In a microscope's focus drive, a thin hollow shaft carries the turn of the left knob to a gear case on the right. This part joins the shaft's end to the case.

Positions are along the shaft's axis, z outward:
- Shaft end: 4.95 mm diameter from z = 64.3 to 67.3, with a 5.5 mm shoulder below and a 3.5 mm bore that must stay open. Permanent joint.
- Gear case: rim at z = 64.3, 46 mm outside and 32.6 mm inside, with M3 threads at y = ±19.
- The knob's two posts, 6.5 mm wide, seat at z = 67.3 over those threads.
- Gears turn below z = 63.9 and above z = 67.5. Another, 3.3 mm in tip radius, stands at x = 12.6, y = 0 and passes through this level.
- Knob's inside radius: 25.9.
- Loads: 1 N m of torque, and 95 N pulling the shaft inward.
- 5,000 a year.

A disc would be the natural bridge over the case's mouth, but a gear stands in its way 12.6 mm from the axis. A bar across the other diameter clears it: at 12 mm wide it leaves 12.6 - 3.3 - 6 = 3.3 mm.

The shoulder and the knob's seat set the thickness at 3 mm. Pulled by 95 N over the 32.6 mm mouth, the section beside the centre hole sees 95 x 32.6 / 4 / (7 x 3² / 6) = 74 MPa and bends about 0.01 mm, against a 0.4 mm gap to the gear below.

Stainless flat bar, sawn to 45 mm and drilled in a jig, needs no other shaping. The centre is reamed to 5 mm, which leaves a 0.05 mm gap on diameter for brazing to the shaft. The joint then carries 1000 / (2.5 x 47) = 8.5 MPa at 1 N m. Two 3.1 mm holes let the knob's screws pass into the case.

The model, in build123d:

```python
"""Yoke."""

from collections import namedtuple
from build123d import *

Bore = namedtuple("Bore", "at way d depth kind")
DOWN = (0, 0, -1)
SIDES = (1, -1)
ON_Z = (Align.CENTER, Align.CENTER, Align.MIN)
CUT = Mode.SUBTRACT
RMS = 20.32
PITCH = {1.6: 0.35, 2: 0.4, 2.5: 0.45, 3: 0.5, 4: 0.7, 5: 0.8, RMS: 0.706, 28: 1}
KNOB_SCREW_R = 19
HUB_RIM = 64.3
YOKE_T = 3
YOKE_W = 12
YOKE_L = 45
KNOB_SEAT = HUB_RIM + YOKE_T
KNOB_SCREWS = [(0, s * KNOB_SCREW_R) for s in SIDES]
YOKE_HOLES = [Bore((0, 0, KNOB_SEAT), DOWN, 5, YOKE_T, "ream"), *(Bore((*p, KNOB_SEAT), DOWN, 3.1, YOKE_T, "through") for p in KNOB_SCREWS)]


def outline(points):
    """A face from corners (x, y), arcs (x, y on the way, x, y at the end) and tangent arcs (any mark, x, y at the end)."""
    edges = []
    for a, b in zip(points, [*points[1:], points[0]]):
        if len(b) == 4:
            edges.append(Edge.make_three_point_arc(a[-2:], b[:2], b[2:]))
        elif len(b) == 3:
            edges.append(Edge.make_tangent_arc(a[-2:], edges[-1] % 1, b[1:]))
        elif a[-2:] != b:
            edges.append(Edge.make_line(a[-2:], b))
    face = Face(Wire(edges))
    return face if face.normal_at().Z > 0 else -face


def spun(points):
    """A solid about z from an outline of (radius, z)."""
    with BuildPart() as part:
        revolve(Plane.XZ * outline(points), Axis.Z)
    return part.part


def drill_size(hole):
    if hole.kind.startswith("tap"):
        return round((hole.d - PITCH[hole.d]) * 20) / 20
    return round(hole.d - 0.2, 1) if hole.kind.startswith("ream") else hole.d


def drill_depth(hole):
    return hole.depth + (3 * PITCH[hole.d] if hole.kind == "tap blind" else 0)


def bored(holes):
    cutters = []
    for hole in holes:
        r, core, deep = hole.d / 2, drill_size(hole) / 2, drill_depth(hole)
        wall = [] if hole.kind == "sink" else [(r, hole.depth)]
        floor = [(core, hole.depth), (core, deep), (0, deep + 0.6 * core)] if hole.kind.endswith("blind") else [(0, hole.depth)]
        cutters.append(Plane(hole.at, z_dir=hole.way) * spun([(0, 0), (r, 0), *wall, *floor]))
    return cutters


with BuildPart() as yoke:
    with Locations((0, 0, HUB_RIM)):
        Box(YOKE_W, YOKE_L, YOKE_T, align=ON_Z)
    add(bored(YOKE_HOLES), mode=CUT)

result = yoke.part
```
